The rod-side end of a 63.5 mm air cylinder, 7 bar, is closed by this block, and 2,400 are needed a year for clamps that robots carry, so it should be light. Measured from its tube-side face, it takes a tube of 70 mm outside diameter, 3 mm deep, sealed by a 64 × 1.5 O-ring; a 22 mm cushion sleeve that comes in to 23 mm, with a floating seal ring 22 × 30 × 3; and from the other end a 31.96 mm rod bushing that fills 32 to 40 mm, kept in by a 10 mm plate on that end. Four 8 mm rods on a 57 mm square clamp the stack. G 3/8 hoses must connect from any side, or instead a switch with a 12.7 × 26 mm probe and M5 screws 35 mm apart, aimed at the sleeve, and a 22 mm long M6 needle adjusts the cushion from one side.

Square 6061 bar, 76 mm across, gives four flat sides for ports and keeps the weight down; the block is a 40 mm slice, milled.

The tube stands in a 70.2 mm seat, on an O-ring in its floor. Behind lies a 25 mm chamber, 32 mm deep, with a groove for the cushion ring 5 mm from the face. The bushing's 32 mm seat is 8.1 mm deep from the other end. Two crossed slots, 1 mm deep, let air spread under a piston resting on the seat's floor.

All sides have an Rp 3/8 port 16 mm from the tube face, with two M5 threads. A 13 mm passage goes on to the chamber, so a probe ends 1 mm from the sleeve.

The cushion bleeds through a 3 mm hole from the bore into the needle's hole and on through a 2.5 mm seat into the chamber. The needle's O-ring enters its 8 mm bore over a 20 degree lead-in, and a groove takes a circlip that keeps the needle in.

The part in build123d (millimetres):

```python
"""Front block."""

import math
from build123d import *

M5 = (5, 0.8, 4.2)
M6 = (6, 1, 5)
RP_3_8 = (16.66, 1.337, 15)
LEAD_IN = 0.4                         # chamfer at the mouths of holes
DRILL_POINT = 140
BLOCK = 76
RETAINER_T = 10
FRONT_L = 40
FRONT_X = RETAINER_T + FRONT_L                              # the tube face, counted from the outer side of the plate that keeps the bushing in
TIE_SQUARE = 57
TIE_HOLE = 8.5
TUBE_SEAT_D, TUBE_SEAT = 70.2, 3
TUBE_RING_D, TUBE_GROOVE = 65.5, (2, 1.15)                  # for a 64 x 1.5 O-ring
PORT_AT, PORT_THREAD, PORT_DRILL = 16, 13, 16
PORT_PASSAGE = 13                                           # takes a switch's 12.7 x 26 probe, which ends 1 off the cushion sleeve
SWITCH_PITCH, SWITCH_THREAD, SWITCH_DRILL = 35, 8, 11       # M5 for a flanged cylinder-port proximity switch
CHAMBER_D, CHAMBER_DEPTH = 25, 32
CUSHION_GROOVE_D, CUSHION_AT, CUSHION_W = 30, 5, 3
AIR_SLOT_L, AIR_SLOT_W, AIR_SLOT_DEPTH = 44, 6, 1           # lets air past the piston's stop boss
NEEDLE_X, NEEDLE_AT, BLEED_Y, BLEED_D = -10, 29, 19, 3      # cushion needle and its bleed hole
NEEDLE_BORE, NEEDLE_BORE_DEPTH, NEEDLE_THREAD, NEEDLE_DRILL, NEEDLE_SEAT_D = 8, 9.5, 17, 22.5, 2.5
KEEPER_BORE, KEEPER_DEPTH = 9, 2.2                          # the needle's O-ring, 8.6 across, passes this mouth and its groove clear
NEEDLE_LEAD, NEEDLE_BLENDS = 20, (2, 1)                     # ISO 3601-2 lead-in from there to the bore: degrees, radii at its ends
KEEPER_GROOVE = (9.4, 0.8, 0.9)                             # a DIN 472 9 x 0.8 circlip keeps the needle in: diameter, from, width
BUSH_D = 32
BUSH_L = FRONT_X - CHAMBER_DEPTH
BUSH_SEAT = BUSH_L - RETAINER_T + 0.1


def tan(degrees):
    return math.tan(math.radians(degrees))


def outline(corners, plane=Plane.XY):
    """A polygon from corners (x, y) or (x, y, radius)."""
    with BuildSketch(plane) as sketch:
        Polygon(*[corner[:2] for corner in corners], align=None)
        for x, y, *radius in corners:
            if radius and radius[0]:
                fillet(sketch.vertices().sort_by_distance((x, y, 0))[0], radius[0])
    return sketch.sketch


def section(*points):
    """Half section (radius, z) of a round piece."""
    return outline(points, Plane.XZ)


def groove(diameter, start, width, to):
    """Half section of a groove, from its floor to the diameter where it opens."""
    return section((diameter / 2, start), (to / 2, start), (to / 2, start + width), (diameter / 2, start + width))


def hole_tool(*steps, point=True, lead=LEAD_IN):
    """A stepped hole down from z = 0, steps (diameter, depth), with a lead-in and the drill's point."""
    points, top = [(0, 0), (steps[0][0] / 2 + lead, 0)], lead
    for diameter, depth in steps:
        points += [(diameter / 2, -top), (diameter / 2, -depth)]
        top = depth
    with BuildPart() as tool:
        revolve(section(*points, (0, -top - point * steps[-1][0] / 2 / tan(DRILL_POINT / 2))), Axis.Z)
    return tool.part


SIDES = [Rot(0, 0, angle) * Pos(0, BLOCK / 2, 0) * Rot(-90, 0, 0) for angle in (0, 90, 180, 270)]
PORTS = [Pos(0, 0, -PORT_AT) * side for side in SIDES]      # the first takes the air hose
NEEDLE = Pos(NEEDLE_X, 0, -NEEDLE_AT) * SIDES[0]
BLEED_DEPTH = NEEDLE_AT + 0.5
PORT_PASSAGE_DEPTH, NEEDLE_SEAT_DEPTH = (BLOCK - CHAMBER_D) / 2 + 3, BLOCK / 2 - 4
NEEDLE_LEAD_IN = [(KEEPER_BORE / 2, -KEEPER_DEPTH, NEEDLE_BLENDS[0]),
                  (NEEDLE_BORE / 2, -KEEPER_DEPTH - (KEEPER_BORE - NEEDLE_BORE) / 2 / tan(NEEDLE_LEAD), NEEDLE_BLENDS[1])]


def tied_square(length):
    """A length of square bar with the four tie-rod holes, down from z = 0."""
    with BuildPart() as square:
        with BuildSketch():
            Rectangle(BLOCK, BLOCK)
            with GridLocations(TIE_SQUARE, TIE_SQUARE, 2, 2):
                Circle(TIE_HOLE / 2, mode=Mode.SUBTRACT)
        extrude(amount=-length)
        chamfer(square.edges().filter_by(GeomType.CIRCLE), LEAD_IN)
    return square.part


def needle_bore():
    """Down from z = 0: the mouth with the circlip's groove, the O-ring's lead-in, and the bore that it seals in."""
    mouth, (diameter, start, width) = KEEPER_BORE / 2, KEEPER_GROOVE
    with BuildPart() as tool:
        revolve(section((0, 0), (mouth + LEAD_IN, 0), (mouth, -LEAD_IN), *NEEDLE_LEAD_IN, (NEEDLE_BORE / 2, -NEEDLE_BORE_DEPTH),
                        (0, -NEEDLE_BORE_DEPTH)), Axis.Z)
        with Locations((0, 0, -start - width / 2)):
            Cylinder(diameter / 2, width)
    return tool.part


def end_block(length):
    """The block without the bushing's seat; z = 0 is the tube face."""
    with BuildPart() as block:
        add(tied_square(length))
        # Tube seat with its O-ring groove, cushion chamber with its ring groove
        add(hole_tool((TUBE_SEAT_D, TUBE_SEAT), point=False), mode=Mode.SUBTRACT)
        width, depth = TUBE_GROOVE
        revolve(groove(TUBE_RING_D - width, -TUBE_SEAT - depth, depth, TUBE_RING_D + width), Axis.Z, mode=Mode.SUBTRACT)
        with Locations((0, 0, -TUBE_SEAT)):
            add(hole_tool((CHAMBER_D, CHAMBER_DEPTH - TUBE_SEAT), point=False), mode=Mode.SUBTRACT)
        revolve(groove(CUSHION_GROOVE_D, -CUSHION_AT - CUSHION_W, CUSHION_W, CHAMBER_D - 2), Axis.Z, mode=Mode.SUBTRACT)
        with BuildSketch(Plane.XY.offset(-TUBE_SEAT)):
            for angle in (0, 90):
                SlotOverall(AIR_SLOT_L, AIR_SLOT_W, rotation=angle)
        extrude(amount=-AIR_SLOT_DEPTH, mode=Mode.SUBTRACT)
        # An Rp 3/8 port and two switch threads in each side
        with Locations(*PORTS):
            add(hole_tool((RP_3_8[0], PORT_THREAD), (RP_3_8[2], PORT_DRILL)), mode=Mode.SUBTRACT)
            add(hole_tool((PORT_PASSAGE, PORT_PASSAGE_DEPTH)), mode=Mode.SUBTRACT)
            with GridLocations(SWITCH_PITCH, 0, 2, 1):
                add(hole_tool((M5[0], SWITCH_THREAD), (M5[2], SWITCH_DRILL)), mode=Mode.SUBTRACT)
        # The cushion bleeds from the bore, past the needle, into the chamber
        with Locations((NEEDLE_X, BLEED_Y, -TUBE_SEAT)):
            add(hole_tool((BLEED_D, BLEED_DEPTH - TUBE_SEAT)), mode=Mode.SUBTRACT)
        with Locations(NEEDLE):
            add(needle_bore(), mode=Mode.SUBTRACT)
            add(hole_tool((M6[0], NEEDLE_THREAD), (M6[2], NEEDLE_DRILL)), mode=Mode.SUBTRACT)
            add(hole_tool((NEEDLE_SEAT_D, NEEDLE_SEAT_DEPTH)), mode=Mode.SUBTRACT)
    return block.part


with BuildPart() as block:
    add(end_block(FRONT_L))
    with Locations(Pos(0, 0, -FRONT_L) * Rot(180, 0, 0)):
        add(hole_tool((BUSH_D, BUSH_SEAT), point=False), mode=Mode.SUBTRACT)

result = block.part
```
